A laser scanner looks out through a slot in the robot's waist, and it needs a stand on the steel deck below.

All sizes start on the deck's top face, under the scanner's axis. The scanner's flat underside must lie 39.6 mm up. It is 50 × 50 mm, 72 mm high with its head, weighs 160 g, and has M3 threads in that face, 40 mm apart across and 28 mm fore and aft. The deck ends 14 mm ahead of the axis and has two M3 threads 46.5 mm behind it, 20 mm to each side.

The stand also carries a thin upright cover plate behind the scanner. Nothing else holds this plate. It bends back at its top and weighs about 110 g, with its centre of mass 79 mm up. Its front face stands 30.5 mm behind the axis, with two screw holes for M3, 18 mm to each side and 24.6 mm up. They can be reached only from behind.

Keep within 33 mm to each side, 35 mm ahead and 65 mm behind. Knocks reach 10 g. 3,000 robots a year, one stand each.

The deck ends almost under the scanner and its threads lie behind, so the stand is a Z: a foot reaching back, an upright leg, and a shelf reaching forward under the scanner. Two bends in one laser-cut strip of mild steel make it, zinc plated afterwards.

The leg's rear face is put 30.5 mm behind the axis, where the cover must lie. The cover screws straight onto it, into two tapped M3 holes. This sets the sheet: 3.04 mm gives six turns of an M3 thread, so no nuts are needed in front. It is also strong enough. A knock from front or rear bends the leg hardest, at its foot. At 10 g the scanner then pulls with 16 N about 76 mm above the deck, taken at half its height, and the cover with 11 N at 79 mm. Together that is 2,085 N mm, and over 92 mm³ it makes 23 MPa, a tenth of the 235 MPa at which mild steel yields.

The strip is 60 mm wide, 10 mm more than the scanner. The shelf ends flush with the scanner's front, 25 mm ahead of the axis, and has four 3.4 mm holes for screws from below. The foot ends 54.5 mm behind.

The model, in build123d:

```python
"""Scanner bracket. Its origin lies on the deck, under the scanner's axis."""

import math
from build123d import *

CUT = Mode.SUBTRACT
BOTH = (-1, 1)
LIDAR_Y = -198
COVER_SCREWS = [(s * 18, 303) for s in BOTH]
T_PLATE, T_ARM, T_DECK, T_THIN = 6.35, 4.76, 3.04, 1.9
CASTER_H = 85
PILLAR_L = 184
PLATE_TOP = CASTER_H + T_PLATE
DECK_Z = PLATE_TOP + PILLAR_L
DECK_TOP = DECK_Z + T_DECK
BEND_R = {T_THIN: 2, T_DECK: 4, T_ARM: 7}
LIDAR_Z, LIDAR_BODY, LIDAR_PITCH = 318, (50, 50, 42), (40, 28)
RISER_Y, RISER_W = -170.5, 60
RISER_SCREWS = [(s * 20, RISER_Y + 19) for s in BOTH]


def tan(degrees):
    return math.tan(math.radians(degrees))


def peg(x, z, y0, y1, d, draft=1):
    """A cone along y, d across at y0, that widens toward y1."""
    plane = Plane((x, y0, z), x_dir=(1, 0, 0), z_dir=(0, y1 - y0, 0))
    return Solid.make_cone(d / 2, d / 2 + abs(y1 - y0) * tan(draft), abs(y1 - y0), plane) if draft else Solid.make_cylinder(d / 2, abs(y1 - y0), plane)


def folded(points, t):
    """The section of a bent sheet: t thick on the left of a line of points, with round bends."""
    line = [Vector(p) for p in points]
    lefts = [Vector(-(q - p).Y, (q - p).X).normalized() for p, q in zip(line, line[1:])]
    other = [p + (a + b) * (t / (1 + a.dot(b))) for p, a, b in zip(line, lefts[:1] + lefts, lefts + lefts[-1:])]
    with BuildSketch() as sketch:
        Polygon(*line, *other[::-1], align=None)
        for k in range(1, len(line) - 1):
            inner, outer = (other[k], line[k]) if lefts[k - 1].cross(lefts[k]).Z > 0 else (line[k], other[k])
            for corner, r in ((inner, BEND_R[t]), (outer, BEND_R[t] + t)):
                fillet(sketch.vertices().sort_by_distance(corner)[0], r)
    return sketch.sketch


def bent(points, t, along, start, end):
    """A bent strip from start to end along x (its section in y and z) or along y (its section in x and z)."""
    with BuildPart() as strip:
        extrude((Plane.YZ.offset(start) if along == "x" else Plane.XZ.offset(-start)) * folded(points, t), end - start, dir=(along == "x", along == "y", 0))
    return strip.part


def bores(places, d, z0, z1):
    """Upright holes at these places."""
    return [Solid.make_cylinder(d / 2, z1 - z0, Plane((x, y, z0))) for x, y in places]


LIDAR_HOLES = [(s * LIDAR_PITCH[0] / 2, t * LIDAR_PITCH[1] / 2) for s in BOTH for t in BOTH]

leg, top = RISER_Y - LIDAR_Y, LIDAR_Z - DECK_TOP - T_DECK
with BuildPart() as bracket:
    add(bent([(-LIDAR_BODY[1] / 2, top), (leg, top), (leg, 0), (leg + 27, 0)], T_DECK, "x", -RISER_W / 2, RISER_W / 2))
    add(bores(LIDAR_HOLES, 3.4, top, top + T_DECK) + bores([(x, y - LIDAR_Y) for x, y in RISER_SCREWS], 3.4, 0, T_DECK), mode=CUT)
    add([peg(x, z - DECK_TOP, leg, leg + T_DECK, 3, 0) for x, z in COVER_SCREWS], mode=CUT)

result = bracket.part
```
